Hydraulic cylinders on an underwater arm pivot on steel pins between pairs of plates. This part keeps a cylinder in the middle of its pin.

- Pin: 13.94 mm diameter.
- Plates: 50 mm apart inside.
- Cylinder end: 20 mm wide, anodised aluminium, centred between the plates, so there is a 15 mm gap on each side.
- Step: 10 mm from the pin's axis, toward the rod, the cylinder widens to its full 28 mm diameter and stands 4 mm into each gap.
- The cylinder rocks on its pin as the arm moves, and must not bind or scratch its anodising.
- Side load: only what little the cylinder leans. The main force goes through the pin.
- Sea water and fine sand, no grease.
- Five per vehicle, 150 a year.

It is a plain sleeve, turned, drilled and parted off from acetal rod. Acetal slides on steel and on anodised aluminium without grease, takes up hardly any water, and is softer than the anodised layer it rubs on.

The length is 14.8 mm for a gap of 15. One on each side leaves 0.4 mm of play in all, so the cylinder rocks freely but stays in line with its rod's eye. Three cylinders have six such gaps; a zinc collar fills the sixth. The bore is 14.25 mm, 0.3 mm over the pin, which lets it slip on during assembly and lets sand wash out.

With an outside diameter of 19 mm the wall is about 2.4 mm. The end faces have about 124 mm² each to bear on, plenty for a light side load.

The cylinder's step, 10 mm from the pin's axis, sets the outside diameter. A sleeve of 20 mm would have no clearance to it: only the 0.15 mm of slack round the pin would let it stand off, and a grain of sand could jam there. 19 mm leaves 0.5 mm to the step when centred, and still over 0.3 mm when the slack is taken up. The zinc collar is 20 mm across and faces the same step, so its designer is asked to have it turned down to 19 mm too.

The part in build123d (millimetres):

```python
"""Ram spacer."""

from functools import cache
from math import acos, sin, tan
from build123d import *

RAM_SPACER = [(7.125, 0), (9.5, 0), (9.5, 14.8), (7.125, 14.8)]  # 0.5 clear of the cylinder's step, 10 from the pin's axis


def outline(points):
    """A face inside the points (x, y); a third number rounds that corner."""
    corners = [Vector(*p[:2]) for p in points]
    bends = []
    for k, point in enumerate(points):
        here, radius = corners[k], point[2] if len(point) > 2 else 0
        back, on = (corners[k - 1] - here).normalized(), (corners[(k + 1) % len(points)] - here).normalized()
        half = acos(max(-1, min(1, back.dot(on)))) / 2
        leg = radius / tan(half)
        bends.append([here + back * leg, here + (back + on).normalized() * (radius / sin(half) - radius), here + on * leg] if radius else [here])
    edges = []
    for bend, following in zip(bends, bends[1:] + bends[:1]):
        if len(bend) == 3:
            edges.append(Edge.make_three_point_arc(*bend))
        if (following[0] - bend[-1]).length > 1e-6:
            edges.append(Edge.make_line(bend[-1], following[0]))
    return Face(Wire(edges))


def turned(profile, place=Location(), mode=Mode.ADD):
    """Revolves the points (r, z)."""
    add(Solid.revolve(Plane.XZ * outline(profile), 360, Axis.Z).moved(place), mode=mode)


def lathe_piece(profile):
    with BuildPart() as p:
        turned(profile)
    return p.part


@cache
def make_ram_spacer():
    return lathe_piece(RAM_SPACER)


result = make_ram_spacer()
```
